All cables of a welding robot enter through this box on the back of its base. Datum: the centre of the base's vertical face.

- The face is 220 mm wide and reaches 78 mm above the datum and 77 below, where the cast foot stands about 4.5 mm proud of it.
- It has M5 threads at 130 x 114 mm, and a cable opening of 160 x 86 mm, centred 7 mm low.
- An M5 earth screw in the face, 20 mm to the side and 57.5 mm below the datum, must stay in reach.
- The lid is 184 x 140 x 2 mm with 10 mm corners. Its M4 screws stand at (±87, ±60) and (±87, 0).
- Connectors and a board on the lid reach 25 mm behind it, within 79 mm to each side and 61 mm up and down. The wires need 45 mm more.
- Plugs are pulled by hand, with about 100 N.
- IP54 among dust and spatter; 400 a year.

The box needs threads, a sealing seat and a stiff frame, which a casting gives in one piece. A356 in sand suits 400 a year. It is about 194 x 150 x 87 mm and open at both ends, so one core forms the inside and both ends can be milled.

The lid seat lies 72 mm from the base. Less the 25 mm of connectors, that leaves 47 mm for wires. The opening under the lid is 160 x 128 mm, which passes the lid's hardware and leaves the earth screw in reach. But only 1 mm is left on each side of the hardware, and a sand-cast opening can stray by as much. So the opening is cast 156 mm wide, and the rim's sides are milled out to 160 together with the lid seat. At the base, where only wires pass, it stays 156 mm wide.

Behind the lid's rim the room widens to 180 mm, with side walls of about 7 mm. The rim stays 15 mm thick for the M4 threads. Four ears inside take the M5 screws, so none show. Flange sealant closes the joint to the base.

The walls run on past the lid as a collar, 13 mm above it, and shield the joint from splashes. A rebate 1 mm deep round the opening takes a gasket, and the lid bears on metal outside it.

The model, in FreeCAD:

```python
"""Connection box. The origin is the datum on the base's face; Z points away from the base, and Y up."""

import math
import FreeCAD as App
import Part
from FreeCAD import Vector

PITCH = {3: 0.5, 4: 0.7, 5: 0.8, 6: 1, 8: 1.25, 10: 1.5, 12: 1.75}
CLEAR = {3: 3.4, 4: 4.5, 5: 5.5, 6: 6.6, 8: 9, 12: 13, 16: 18}
SPOT, DRILL_POINT = 2, 140
GASKET_GAP = 1


def corners(long, wide, x=0, y=0):
    return [(x + i * long / 2, y + j * wide / 2) for i, j in ((1, 1), (-1, 1), (-1, -1), (1, -1))]


BOX_WIDE, BOX_HIGH, BOX_DEEP = 194, 150, 87
LID_SIZE = (184, 140)
LID_SEAT = 72
BOX_ROOM, BOX_HOLLOW, BOX_RIM, BOX_REBATE = (160, 128), 180, 15, (168, 136)
BOX_CORE = 156  # the opening's width as cast; the rim's sides are milled out to BOX_ROOM
BOX_SCREWS, LID_SCREWS = corners(130, 114), corners(174, 120) + [(87, 0), (-87, 0)]


def outline(z, centre, size, radius):
    """A rectangle with round corners, or a slot at the largest radius."""
    places = corners(size[0] - 2 * radius, size[1] - 2 * radius, *centre)
    arcs = [Part.makeCircle(radius, Vector(x, y, z), Vector(0, 0, 1), 90 * i, 90 * (i + 1))
            for i, (x, y) in enumerate(places)]
    edges = []
    for arc, following in zip(arcs, arcs[1:] + arcs[:1]):
        edges.append(arc)
        start, end = arc.Vertexes[-1].Point, following.Vertexes[0].Point
        if start.distanceToPoint(end) > 1e-6:
            edges.append(Part.makeLine(start, end))
    return Part.Wire(edges)


def pad(z, centre, size, radius, height):
    return Part.Face(outline(z, centre, size, radius)).extrude(Vector(0, 0, height))


def tap_drill(d, depth):
    """Diameter and full depth of the hole that is drilled for a tap."""
    return d - PITCH[d], depth + 2 * PITCH[d]


def tapped_hole(d, depth):
    r = d / 2
    core, full = tap_drill(d, depth)
    tip = full + core / 2 / math.tan(math.radians(DRILL_POINT / 2))
    points = [(0, 0), (r, 0), (r, -depth), (core / 2, -depth), (core / 2, -full), (0, -tip), (0, 0)]
    profile = Part.Face(Part.makePolygon([Vector(x, 0, z) for x, z in points]))
    return profile.revolve(Vector(0, 0, 0), Vector(0, 0, 1), 360)


def box_body(angle=1):
    """The parting is at half the depth, and the body narrows to each side."""
    wide, high, radius = BOX_WIDE, BOX_HIGH - 0.5, 4
    inset = BOX_DEEP / 2 * math.tan(math.radians(angle))
    end = (wide - 2 * inset, high - 2 * inset)
    return Part.makeLoft([
        outline(0, (0, 0), end, radius - inset),
        outline(BOX_DEEP / 2, (0, 0), (wide, high), radius),
        outline(BOX_DEEP, (0, 0), end, radius - inset),
    ], True, True)


def box_rooms(past=1):
    """Open at both ends, hollowed behind the lid's rim, with four ears for its screws."""
    room = pad(-past, (0, 0), (BOX_CORE, BOX_ROOM[1]), 8, BOX_DEEP + 2 * past)
    hollow = pad(BOX_RIM / 2, (0, 0), (BOX_HOLLOW, BOX_ROOM[1] - 1), 8, LID_SEAT - 1.5 * BOX_RIM)
    ears = [pad(-past, (x, y + math.copysign(8, y)), (16, 32), 8, past + BOX_RIM + SPOT) for x, y in BOX_SCREWS]
    return room.fuse(hollow).removeSplitter().cut(ears)


box = box_body().cut(box_rooms())

holes = [Part.makeCylinder(CLEAR[5] / 2, BOX_RIM + SPOT, Vector(x, y, 0)) for x, y in BOX_SCREWS]
spots = [Part.makeCylinder(11 / 2, SPOT + 1, Vector(x, y, BOX_RIM)) for x, y in BOX_SCREWS]
box = box.cut(holes).cut(spots)

lid_seat = pad(LID_SEAT, (0, 0), (LID_SIZE[0] + 1, LID_SIZE[1] + 1), 10, BOX_DEEP - LID_SEAT)
gasket_seat = pad(LID_SEAT - GASKET_GAP, (0, 0), BOX_REBATE, 12, GASKET_GAP)
opening = pad(LID_SEAT - BOX_RIM - 1, (0, 0), (BOX_ROOM[0], BOX_ROOM[1] - 2), 8, BOX_RIM + 1)  # clear of the cast top and bottom
box = box.cut(lid_seat).cut(gasket_seat).cut(opening)

tap = tapped_hole(4, 8)
box = box.cut([tap.translated(Vector(x, y, LID_SEAT)) for x, y in LID_SCREWS])

result = box.removeSplitter()
Part.show(result)
```
